The control bay of a 110 V vacuum oven is reached through an opening in the case's left side. This cover closes it and lets cooling air in. Positions are from the opening's centre.
- The opening is 248 wide and 254 high, with R6 corners, in 1.2 mm sheet.
- M4 nuts sit in that sheet 80 to either side, 135 up. Their screws have captive toothed washers, which cut through the paint and earth the cover; plain screws must not replace them.
- Two hooks on the cover's inner face, 90 to either side, grip the opening's lower edge.
- The relay gives off about 5 W (4.5 A at roughly 1 V). Warm air leaves through 14 cm² of slots in the case's rear, 152 to 206 up.
- No finger may reach live parts, and drips running down the side must stay out.
- It comes off only with a tool.
- 2,000 a year; small punches are affordable, a panel-sized press tool is not.

Warm air leaves through the rear slots, so ten louvres let cool air in below them, between 5 and 103 above the centre. Each is 85 x 14 and stands 4 proud. It opens downward, so drips run over it, and its 3 mm gap keeps fingers out. At about 80 x 3 each, the ten give 24 cm², more than the slots they feed.

The cover is 1 mm DC01, made on a turret punch. Standard small tools cut the outline and holes, and one louvre tool makes all ten hoods, so no large die is needed. It is then powder coated.

At 280 x 286 it laps the opening by 16 on every side. That lap holds the two 4.5 mm screw holes, 8 from the top edge. With hooks below, two screws are enough, and they make a tool necessary.

The part in build123d (millimetres):

```python
"""Side cover."""

from build123d import *

COVER_T = 1
SIDE_W, SIDE_H, SIDE_R, SIDE_Z = 280, 286, 3, 208
SIDE_SCREW_PITCH, SIDE_SCREW_Z = 160, 343
LOUVRE_L, LOUVRE_W, LOUVRE_H = 85, 14, 4
LOUVRE_ROWS, LOUVRE_PITCH, LOUVRE_COLUMNS, LOUVRE_Z = 5, 21, 116, 262
CLEAR = {3: 3.4, 4: 4.5, 5: 5.5, 6: 6.6}  # ISO 273
CUT = Mode.SUBTRACT


def outline(*points):
    return Face(Wire.make_polygon([(u, v, 0) for u, v in points]))


def louvre_wedge():
    with BuildPart() as wedge:
        extrude(Plane.YZ * outline((-LOUVRE_W / 2, 0), (LOUVRE_W / 2, 0), (-LOUVRE_W / 2, LOUVRE_H)), LOUVRE_L / 2, both=True)
        ends = outline((-LOUVRE_L / 2, 0), (LOUVRE_L / 2, 0), (LOUVRE_L / 2 - 2 * LOUVRE_H, 2 * LOUVRE_H), (2 * LOUVRE_H - LOUVRE_L / 2, 2 * LOUVRE_H))
        extrude(Plane.XZ * ends, LOUVRE_W, both=True, mode=Mode.INTERSECT)
    return wedge.part


louvres = [Pos(0, LOUVRE_Z - SIDE_Z) * place for place in GridLocations(LOUVRE_COLUMNS, LOUVRE_PITCH, 2, LOUVRE_ROWS)]
with BuildPart() as cover:
    with BuildSketch():
        RectangleRounded(SIDE_W, SIDE_H, SIDE_R)
        with Locations((0, SIDE_SCREW_Z - SIDE_Z)), GridLocations(SIDE_SCREW_PITCH, 0, 2, 1):
            Circle(CLEAR[4] / 2, mode=CUT)
    extrude(amount=COVER_T)
    with Locations(*louvres):
        with Locations((0, 0, COVER_T)):
            add(louvre_wedge())
        add(louvre_wedge(), mode=CUT)

result = cover.part
```
